The battery lid of a tow tractor is a flat steel sheet, 2 mm thick, and people step on it. Add what it needs underneath to bear them. Heights count down from the sheet's underside.

- When shut, the lid rests on two side rails whose inner faces are 632 mm apart.
- A person of 100 kg may stand in the middle of the span.
- With the lid shut, a gas spring passes 24 mm below, and battery terminals 31 mm below. With the lid wide open, the spring's tube comes within 18.6 mm of the sheet.
- The lid swings up for service and is lifted by hand, so weight counts.
- It is powder coated together with the lid. Twenty a year.

A person at mid-span bends the lid with 1,000 × 632 / 4 = 158 N·m. The bare sheet, some 260 mm wide, would see about 900 MPa and fold.

Depth is scarce, so the stiffener borrows the lid as its upper flange. It is a channel, 100 mm wide and 16 mm deep, in 2 mm DC01, welded with its open side against the sheet. Together they form a closed box 18 mm deep, with a section modulus of about 2,960 mm³. The stress falls to 53 MPa, and with the lid shut the gas spring still has 8 mm of room.

The open lid sets the depth. A channel 18 mm deep would see only 46 MPa, but with the lid wide open it would leave 0.6 mm, less than the scatter of welded parts, and could rub on the spring's tube. At 16 mm deep, 2.6 mm is left.

The channel is 620 mm long and drops between the rails with 6 mm to spare at each end. The lid's sheet alone bridges that short gap. Two folds in a laser-cut strip make the part, in the same sheet thickness as the lid.

CAD program (build123d, mm):

```python
"""Lid stiffener, drawn upside down: z = 0 is the underside of the fitted channel, and its open edges at z = -16 meet the lid."""

from build123d import *

SKIN = 2
BEND_R = 2
STIFFENER = (620, 100, 16)  # its depth leaves the gas spring's tube 2.6 with the lid wide open


def folded_strip(corners, half_width, thickness=SKIN, radius=BEND_R):
    """Sheet folded along x. corners: (y, z) of its outer face, which lies to the left of the way."""
    points = [Vector(*p) for p in corners]
    normals = [(b - a).normalized().rotate(Axis.Z, -90) for a, b in zip(points, points[1:])]
    pairs = zip(normals[:1] + normals, normals + normals[-1:])
    middle = [p + (m + n) * (thickness / 2 / (1 + m.dot(n))) for p, (m, n) in zip(points, pairs)]
    with BuildPart() as strip:
        with BuildSketch(Plane.YZ):
            with BuildLine():
                FilletPolyline(*middle, radius=radius + thickness / 2)
            trace(line_width=thickness)
        extrude(amount=half_width, both=True)
    return strip.part


length, width, depth = STIFFENER

result = folded_strip([(-width / 2, -depth), (-width / 2, 0), (width / 2, 0), (width / 2, -depth)], length / 2)
```
